- Turned by a mitted hand to latch the lower door of a wood stove.
- Datum: the shoulder's seat on the door, z outward.
- Passes through a 15 mm hole. The seat lies in a recess of 11 mm radius, 2 mm deep.
- A 5 mm steel tongue with a 1 mm shim on each side starts 31 mm behind the seat. Their holes are 15.1 mm round with flats 11.3 mm apart. An M6 screw and large washer clamp them from behind.
- The tongue points sideways when shut and turns 90°.
- Estimated torque: 1.1 N m. The limit is 30 N at each end of the grip.
- A raised ring on the door begins 47 mm to the right of the axis.
- 2,000 a year.

The torque sets the length. A grip 52 mm long at its foot needs 1,100 / 52 = 21 N at each end. At its outer edge it is 39 mm long and needs 28 N, inside the 30 N limit but with little to spare if the latch proves stiffer. Its tips sweep 26 mm from the axis, well clear of the ring.

The grip is a rounded lozenge about 26 mm wide that stands 20 mm off its seat and narrows outward, so it draws from the sand and gives a mitt flat flanks to push. It stands across the tongue: upright means shut.

Knob and shank are one grey iron casting, with no joint to work loose. The shank is then milled to 14.8 mm, 0.2 mm under its hole. Two flats 11 mm apart key the tongue. They are 6.7 mm long under a 7 mm stack, so the M6 screw clamps the stack and not the shank's end.

The part in CadQuery (millimetres):

```python
"""Ash door knob."""

import cadquery as cq

ASH_LATCH = (-96, 21, -11)
KNOB_L, KNOB_W, KNOB_H, KNOB_NECK = 50, 27, 20, 4
HUB_R = 10
SHANK_HOLE = 15
SHANK_PLAY = 0.2
SHANK_FLATS = 11
M6_DEPTH = 12
TONGUE_T = 5
SHIM_T = 1
FLATS_L = TONGUE_T + 2 * SHIM_T - 0.3


def shank(latch):
    """A handle's shank under its shoulder at z = 0, with two flats for the tongue."""
    r, length = (SHANK_HOLE - SHANK_PLAY) / 2, latch[1] - latch[2] - SHIM_T
    end = length + FLATS_L
    flats = (
        cq.Workplane("XY", origin=(0, 0, -length))
        .rarray(1, SHANK_FLATS + 4, 1, 2)
        .rect(SHANK_HOLE, 4)
        .extrude(-FLATS_L)
    )
    rod = cq.Workplane("XY").circle(r).extrude(-end).cut(flats)
    # tapped M6
    rod = rod.faces("<Z").workplane().hole(2 * 3, M6_DEPTH)
    return rod.faces("<Z").workplane().hole(2 * 2.5, M6_DEPTH + 3)


def lozenge(z, w, l):
    return (
        cq.Sketch()
        .polygon([(w / 2, 0), (0, l / 2), (-w / 2, 0), (0, -l / 2), (w / 2, 0)])
        .vertices("<X or >X")
        .fillet(w / 2)
        .reset()
        .vertices("<Y or >Y")
        .fillet(w / 9)
        .reset()
        .moved(cq.Location(cq.Vector(0, 0, z)))
    )


def make_ash_door_knob():
    knob = (
        cq.Workplane("XY")
        .placeSketch(
            lozenge(KNOB_NECK, KNOB_W + 3, KNOB_L + 10),
            lozenge(2 * KNOB_NECK, KNOB_W + 2, KNOB_L + 9),
            lozenge(KNOB_H, 10, KNOB_L - 2),
        )
        .loft(ruled=True)
    )
    hub = cq.Workplane(obj=cq.Solid.makeCone(HUB_R, HUB_R + 0.3, KNOB_NECK))
    return knob.union(hub).union(shank(ASH_LATCH))


result = make_ash_door_knob()
```
